At the fingertip of an air-driven glove, an inflated bellows pushes forward along the finger with up to 23 N, and this part must stop it. Heights are from the finger's cloth and x points forward. The bellows' neck is 12 mm in diameter on an axis 12 mm high, and the 11.4 mm flange of its end plug must be stopped at x = 3 mm. A foot is already sewn to the cloth: its floor is 2.4 mm high, and two side stirrups stand 14.6 mm apart from x = -3.2 to 5, 6.4 mm tall. Each has a window round x = 0, 3.4 mm wide, under a bar at 4.3 mm. The part goes on from above, after sewing, without tools, and the neck and the plug's flange are cemented into it. Demand is 100,000 a year.

Fitting from above without tools means a snap, and PA6 is tough enough for one. The cap is an arch 14.4 mm wide that stands on the foot's floor and reaches 20 mm above the cloth, with a 12.16 mm seat round the neck and a 2 mm front wall that meets the plug's flange.

Its two legs are 1.4 mm thick, with barbs that catch 0.5 mm under the foot's bars. A full front wall would lock the legs, so below 10 mm only a 7.8 mm wide tongue remains. The legs then bend over about 5.8 mm, at roughly 3% strain.

The thrust acts about 8.7 mm above the middle of the barbs and tries to tip the cap forward. The tongue's foot rests on the floor at x = 5, so the barbs hold down with 23 × 8.7 / 5 = 40 N between them. Over 3.2 x 0.5 mm each, that is about 12.5 MPa.

The mould opens along x, with the core forming the seat. The upper front edges are rounded by 1.7 mm.

The model, in build123d:

```python
"""Tip cap. A band with a front wall, which takes the thrust of the bellows' plug; only a tongue of it reaches down, so that the legs can spring."""

from build123d import *

AXIS_HEIGHT = 12  # the bellows' axis above the cloth
NECK = 12
BOND = 0.08  # room for the adhesive in a round seat
BAND_LENGTH, BAND_WIDTH, BAND_TOP, BAND_SHOULDER = 6.4, 14.4, 20, 5.5
BAND_MOUTH = 9.3
BAND_LEG = 1.4
BAND_KNEE = 6
CATCH, CATCH_WIDTH, CATCH_HEIGHT = 0.6, 3.2, 4.2
CAP_SEAT = 3
CAP_FRONT = 5
CAP_ROUND = 1.7
CAP_TONGUE = 7.8
CAP_SLIT = 10
TIP_FLOOR = 2.4  # the tip cap's foot carries the whole thrust of its bellows
DRAFT = 1


def band_arch(floor):
    with BuildSketch(Plane.YZ) as arch:
        with Locations((0, floor)):
            Rectangle(BAND_WIDTH, BAND_TOP - floor, align=(Align.CENTER, Align.MIN))
        fillet(arch.vertices().group_by(Axis.Y)[-1], BAND_SHOULDER)
    return arch.sketch


def band_gap(bore, mouth=BAND_MOUTH):
    """The seat that snaps over a neck, and the room between two springy legs."""
    legs, throat = BAND_WIDTH / 2 - BAND_LEG, BAND_KNEE + BAND_LEG
    half = [(legs, 0), (legs, BAND_KNEE), (mouth / 2, throat), (mouth / 2, AXIS_HEIGHT)]
    with BuildSketch(Plane.YZ) as gap:
        Polygon(*half, *[(-y, z) for y, z in half[::-1]], align=None)
        with Locations((0, AXIS_HEIGHT)):
            Circle(bore / 2)
    return gap.sketch


def band_barbs(floor):
    """One on each leg, which catches under the bar of its foot."""
    leg = BAND_WIDTH / 2
    with BuildPart() as barbs:
        with BuildSketch(Plane.YZ):
            Polygon((leg - 0.5, floor + 0.1), (leg, floor + 0.1), (leg + CATCH, CATCH_HEIGHT - 0.5), (leg + CATCH, CATCH_HEIGHT), (leg - 0.5, CATCH_HEIGHT), align=None)
            mirror(about=Plane.YZ)
        extrude(amount=CATCH_WIDTH / 2, both=True)
    return barbs.part


def cap_hollow():
    with BuildPart() as hollow:
        extrude(Pos(-BAND_LENGTH / 2, 0, 0) * band_gap(NECK + 2 * BOND, BAND_WIDTH - 2 * BAND_LEG), BAND_LENGTH / 2 + CAP_SEAT, taper=DRAFT / 2)
    return hollow.part


with BuildPart() as cap:
    for length in (CAP_FRONT, -BAND_LENGTH / 2):
        extrude(band_arch(TIP_FLOOR), length, taper=DRAFT / 2)
    fillet(cap.faces().sort_by(Axis.X)[-1].edges().filter_by(lambda e: e.center().Z > BAND_KNEE), CAP_ROUND)
    add(cap_hollow(), mode=Mode.SUBTRACT)
    with Locations(*[(CAP_SEAT, side * (CAP_TONGUE + BAND_WIDTH) / 2, 0) for side in (-1, 1)]):
        Box(CAP_FRONT, BAND_WIDTH, CAP_SLIT, align=(Align.MIN, Align.CENTER, Align.MIN), mode=Mode.SUBTRACT)
    add(band_barbs(TIP_FLOOR))

result = cap.part
```
